Both axes of our tilting rotary table turn in crossed roller bearings. This part holds the bearing's outer ring in its casting and carries the front lip seal. With two in each table, we need 600 a year.

Datum: the casting's front face, z inward. The casting has a 149 mm recess, 8.3 mm deep, then a 120 mm bore. At the step, a 120 × 2 mm O-ring lies in a recess 1.2 mm deeper. Eight M5 threads stand on a 134 mm circle. The bearing's outer ring begins at z 12; its inner ring, up to 93 mm across, must turn freely. The seal, 90 × 110 × 8 mm, lies at z 0 to 8.

On one axis a flange turns 2 mm in front. Off-centre cuts tip the bearing with 3,500 N × 67.5 mm = 236 N m. Flood coolant reaches the front.

The ring must always press on the bearing, never on the casting first. Its 8 mm flange therefore stays 0.3 mm clear of the recess floor while its 4 mm spigot bears on the outer ring. The same flange squeezes the O-ring from 2 to 1.5 mm and keeps coolant out.

It is turned from hollow C45 bar, then drilled and counterbored. The spigot is 0.03 mm under the 120 mm bore, which centres the seal. Its 106 mm opening clears the bearing's inner ring by 6.5 mm all round.

The seal sits in a 110 mm bore, 8 mm deep, against a 2 mm step, and ends flush with the front. Eight M5 screws sit in 5 mm deep counterbores, so their heads are flush too and the turning flange passes. That leaves 3 mm of steel under each head.

The model, in build123d:

```python
"""Retaining ring. z runs inward, as in the brief, but the casting's front face is at z = -50 here, not at 0."""

import math
from collections import namedtuple
from build123d import *

Holes = namedtuple("Holes", "plane points d depth kind sink", defaults=("drill", (0, 0)))
PITCH = {3: 0.5, 4: 0.7, 5: 0.8, 6: 1, 8: 1.25, 10: 1.5, 13.16: 1.337, 18: 1.5}
TAP_DRILL = {3: 2.5, 4: 3.3, 5: 4.2, 6: 5, 8: 6.8, 10: 8.5, 13.16: 11.8, 18: 16.5}
EDGE = 0.5
PLAY = 0.03
DOWN = (Align.CENTER, Align.CENTER, Align.MAX)


def polar(r, angles):
    return [(r * math.cos(math.radians(a)), r * math.sin(math.radians(a))) for a in angles]


def under(z):
    return Plane((0, 0, z), x_dir=(1, 0, 0), z_dir=(0, 0, -1))


FRONT = -50
RING_SEAT = -42
BEARING_FRONT = -38
BACK = 72
CYLINDER_END = 57.5
SHAFT_END = 79.5
MOTOR_SEAT = 12
BEARING_RING = [(148, FRONT, RING_SEAT), (120 - PLAY, RING_SEAT, BEARING_FRONT)], [(110, FRONT, RING_SEAT), (106, RING_SEAT, BEARING_FRONT)]
CHAMFERS = {(150, CYLINDER_END): (2.5, 152), (152, BACK): (2, 153.5), (70, 64): (2.5, 72), (55, SHAFT_END): (4, 51), (55, 66): (2.5, 53), (70, 10.8): (0.1, 70.2), (74, MOTOR_SEAT): (0.1, 74.2)}
RING_HOLES = Holes(under(FRONT), polar(67, range(0, 360, 45)), 5.5, 8, sink=(9.5, 5))


def spots(holes, at=Location(), lift=0):
    """Where a screw's head bears in each hole of a pattern."""
    return [at * holes.plane.location * Pos(u, v, lift - holes.sink[1]) for u, v in holes.points]


def outline(steps, side=1):
    """Points (r, z) along an outside (1) or a bore (-1), with the edges that stand out chamfered."""
    points = []
    for k, (d, a, b) in enumerate(steps):
        for z, way, other in ((a, 1, steps[k - 1:k]), (b, -1, steps[k + 1:k + 2])):
            proud = not other or side * (d - other[0][0]) > 2.5 * EDGE
            length, edge = CHAMFERS.get((round(d), z), (EDGE, d - 2 * side * EDGE))
            points += [(edge / 2, z), (d / 2, z + way * length)][::way] if proud else [(d / 2, z)]
    return list(dict.fromkeys(points))


def turn(outside, inside, grooves=()):
    start, end = outside[0][1], outside[-1][2]
    bore = outline(inside, -1) or [(0, start), (0, end)]
    if bore[-1][1] < end:
        bore[-2:] = [(inside[-1][0] / 2, inside[-1][2]), (0, inside[-1][2]), (0, end)]
    with BuildSketch(Plane.XZ) as section:
        Polygon(*outline(outside), *bore[::-1], align=None)
        for d, a, b in grooves:
            with Locations((d / 2, a)):
                Rectangle(5, b - a, align=Align.MIN, mode=Mode.SUBTRACT)
    revolve(section.sketch.faces(), Axis.Z)


def drill(*patterns):
    for h in patterns:
        with Locations(*spots(h, lift=h.sink[1])):
            Cylinder(h.d / 2, h.depth, align=DOWN, mode=Mode.SUBTRACT)
            if h.kind == "tap":
                Cylinder(TAP_DRILL[h.d] / 2, h.depth + 2 * PITCH[h.d], align=DOWN, mode=Mode.SUBTRACT)
            if h.sink[0]:
                Cylinder(h.sink[0] / 2, h.sink[1], align=DOWN, mode=Mode.SUBTRACT)


def turned(steps, *patterns, grooves=()):
    with BuildPart() as piece:
        turn(*steps, grooves)
        drill(*patterns)
    return piece.part


result = turned(BEARING_RING, RING_HOLES)
```
